- Closes the front and sides of a battery module on a cabinet panel, and swings down for service. IP20.
- Datum: x from the centre, z up from the module's base, f forward from the panel.
- Hinge: axis at f 95.5, z 10, on two shouldered rivets, whose 3 mm tails are upset in the cover and whose 7 mm heads reach x ±67.5; chassis ears fill x 63.5 to 65, with front edges at f 100 that serve as the open stop. A hand may press the open edge with 25 N.
- Latches: spring arms, tops at z 183.8, with barbs 9 wide and 2.2 high at x ±54. The barbs' square rear faces stand at f 95.7, with ramps in front. Their thumb tabs, 16 wide, have undersides at z 182.3, and rims curled down to z 180.8 at f 110; each needs a fixed counter-tab.
- Packs: fronts at f 97.5, held back through foam; 590 N together in a shock.
- Terminal: 30.5 wide at x -14.3, front at f 100; screws at z 15.3 are turned with the cover shut.
- Yearly need: 3,000.

One sheet of 1.2 mm S355 is punched, embossed, bent and powder coated. Front and sides are one piece, and the sides swing in their own planes past the chassis.

The top flange ends in a lip turned up 35°, which rides over the barbs' ramps. Notches 17.6 mm wide clear the thumb tabs, and their rear edges stand 0.2 mm behind the barbs. Fixed finger tabs lie 3.3 mm below the thumb tabs' rims: enough to sink a 2.2 mm barb. But they end 0.5 mm behind the rims' lower edges, so at a full squeeze the rims pass them, and the inside of the curl stops the arm only after about 4.2 mm. The rims then hook in front of the finger tabs and hold the cover shut until the squeeze is eased. The finger tabs must be 2 mm longer, to f 110, so that the rims land on them after 3.3 mm.

The sill's ends are bent up into knuckles, 0.7 mm inside the ears. Their edges are tack welded to the front, since they bear the open cover's moment. The front's lower corners start at z 15.5 and rest on the ears at 98°.

Grooves 1.5 mm deep stiffen the front, and stay clear of the packs. A window of 31.6 × 13.4 mm opens on the terminal screws.

The part in build123d (millimetres):

```python
"""Cover. Its face lies at y = 0 and y runs back to the panel at 102, so the brief's f is 102 - y; x and z are the brief's."""

from build123d import *

WIDTH = 135
DEPTH = 110
CT = 1.2
TOP, BOTTOM = 185, 5
SIDE_Y, SIDE_Z, SKIRT_Y, SKIRT_Z, SKIRT_CHAMFER = 101, (32, 181), 8, 15.5, 1.8
FLANGE_X, LIP_Y, LIP, LIP_ANGLE = 66, 14, 6, 35
END_NOTCH_Y = (9, 12)
PIP_X, PIP_Y, PIP = 40, 7.8, (4, 1.5, 0.7)  # length, width and height of an emboss's top
LATCH_X, NOTCH_W, NOTCH_Y, NOTCH_Z = 54, 17.6, 6.5, 174.5
FINGER_W, FINGER_L, FINGER_R, FINGER_Z = 14.6, 6, 4.5, 177.5
WINDOW_W, WINDOW_Z = 31.6, (9.4, 22.8)
BEAD_W, BEAD_H, BEAD_PITCH, BEAD_TOP, BEAD_ENDS, JOG, JOG_Z = 3.4, 1.5, 32, 159, (37, 37, 22, 22), 8, 108
BEAD_X = [(k - 1.5) * BEAD_PITCH for k in range(4)]
BEAD_GAP = BEAD_W + 2 * BEAD_H + 1.5 * CT  # the jogged bead is three grooves in a row; forms can't touch, so a land parts each from the next
BEADS = [((BEAD_X[0], BEAD_TOP), (BEAD_X[0], JOG_Z + BEAD_GAP)), ((BEAD_X[0], JOG_Z), (BEAD_X[0] + JOG, JOG_Z - JOG)),
         ((BEAD_X[0] + JOG, JOG_Z - JOG - BEAD_GAP), (BEAD_X[0] + JOG, BEAD_ENDS[0])),
         *[((x, BEAD_TOP), (x, end)) for x, end in zip(BEAD_X[1:], BEAD_ENDS[1:])]]
SILL_X = 62.8
SILL_Y, KNUCKLE_X, KNUCKLE_Y, KNUCKLE_Z = 4.5, 55, (2.8, 11), (12, 24)
KNUCKLE = [(KNUCKLE_X, BOTTOM + CT / 2), (SILL_X - CT / 2, BOTTOM + CT / 2), (SILL_X - CT / 2, KNUCKLE_Z[1])]
THUMB_R = 8
BACK = DEPTH - THUMB_R
PIVOT_Y, PIVOT_Z = 6.5, 10
TAIL_HOLE = 3.1
TERMINAL_AT = (-14.3, -7.2)


def block(xs, ys, zs, mode=Mode.ADD):
    """A box between two values on each axis."""
    with Locations([tuple(sum(span) / 2 for span in (xs, ys, zs))]):
        Box(*(abs(b - a) for a, b in (xs, ys, zs)), mode=mode)


def strip(plane, span, t, *path):
    """Bent sheet: its middle line on a plane, and its span along that plane's normal."""
    with BuildPart() as bent:
        with BuildSketch(plane.offset(min(span))):
            with BuildLine():
                FilletPolyline(*path, radius=1.5 * t)
            trace(line_width=t)
        extrude(amount=max(span) - min(span), dir=plane.z_dir)
    return bent.part


def ridge(length, width, height):
    """The shape of an emboss, with walls at 45 degrees."""
    with BuildPart() as form:
        with BuildSketch():
            SlotOverall(length + 2 * height, width + 2 * height)
        extrude(amount=height, taper=45)
    return form.part


def emboss(forms, t):
    """Raises each (plane, sizes) out of sheet t thick."""
    add([plane * ridge(*sizes) for plane, sizes in forms])
    add([plane.offset(-t) * ridge(*sizes) for plane, sizes in forms], mode=Mode.SUBTRACT)


face, side, top, sill, flat_x = CT / 2, (WIDTH - CT) / 2, TOP - CT / 2, BOTTOM + CT / 2, WIDTH / 2 - 2 * CT
with BuildPart() as cover:
    # The right half: sill, front and top flange, whose lip leads the barb in
    lip = Vector(LIP_Y, top) + Vector(LIP, 0).rotate(Axis.Z, LIP_ANGLE)
    add(strip(Plane.YZ, (0, FLANGE_X), CT, (KNUCKLE_Y[1], sill), (face, sill), (face, top), (LIP_Y, top), lip))
    block((flat_x, WIDTH), (0, CT), (0, SIDE_Z[1] + CT), Mode.SUBTRACT)
    block((SILL_X, WIDTH), (0, BACK), (0, SKIRT_Z), Mode.SUBTRACT)
    block((SILL_X, WIDTH), END_NOTCH_Y, (NOTCH_Z, TOP), Mode.SUBTRACT)
    block((0, KNUCKLE_X), (SILL_Y, BACK), (0, SKIRT_Z), Mode.SUBTRACT)
    # Hinge knuckle; its bend relief notches the front's corner
    block((SILL_X - 2.5 * CT, WIDTH), (0, BACK), (0, BOTTOM + 2 * CT), Mode.SUBTRACT)
    add(strip(Plane.XZ, [-y for y in KNUCKLE_Y], CT, *KNUCKLE))
    # Its edge is tack welded to the front, as it bears the open cover's moment
    block((SILL_X - CT, SILL_X), (CT, KNUCKLE_Y[0]), KNUCKLE_Z)
    # Side; the foot of its skirt is chamfered round the bend
    add(strip(Plane.XY, (SKIRT_Z + SKIRT_CHAMFER, SIDE_Z[1]), CT, (SILL_X, face), (side, face), (side, SIDE_Y)))
    for share in (0, 0.25, 0.5, 0.75, 1):
        with BuildSketch(Plane(Pos(flat_x, 2 * CT, SKIRT_Z + share * SKIRT_CHAMFER) * Rot(0, 0, 90 * share - 90) * Rot(90, 0, 0))):
            with Locations((1.5 * CT, SKIRT_CHAMFER)):
                Rectangle(0.98 * CT, 2 * SKIRT_CHAMFER)
    loft()
    block((flat_x, WIDTH), (SKIRT_Y, BACK), (0, SIDE_Z[0]), Mode.SUBTRACT)
    with BuildSketch(Plane.XZ):
        with Locations((flat_x - CT / 2, SIDE_Z[1])):
            SlotOverall(4 * CT, CT, align=Align.MIN)  # bend relief
    extrude(amount=-CT, mode=Mode.SUBTRACT)
    # Latch notch and finger tab
    block((LATCH_X - NOTCH_W / 2, LATCH_X + NOTCH_W / 2), (0, NOTCH_Y), (NOTCH_Z, TOP), Mode.SUBTRACT)
    tab = strip(Plane.YZ, (LATCH_X - FINGER_W / 2, LATCH_X + FINGER_W / 2), CT,
                (face, NOTCH_Z), (face, FINGER_Z - CT / 2), (-FINGER_L, FINGER_Z - CT / 2))
    add(tab.fillet(FINGER_R, tab.edges().filter_by(Axis.Z).group_by(Axis.Y)[0]))
    emboss([(Plane((PIP_X, PIP_Y, TOP)), PIP)], CT)
    mirror(about=Plane.YZ)
    # Beads, pressed inward
    runs = [(Vector(a[0], CT, a[1]), Vector(b[0], CT, b[1])) for a, b in BEADS]
    emboss([(Plane((a + b) / 2, b - a, (0, 1, 0)), ((b - a).length + BEAD_W, BEAD_W, BEAD_H)) for a, b in runs], CT)
    block((TERMINAL_AT[0] - WINDOW_W / 2, TERMINAL_AT[0] + WINDOW_W / 2), (0, CT), WINDOW_Z, Mode.SUBTRACT)
    with Locations(Location((0, PIVOT_Y, PIVOT_Z), (0, 90, 0))):
        Cylinder(TAIL_HOLE / 2, WIDTH, mode=Mode.SUBTRACT)

result = cover.part
```
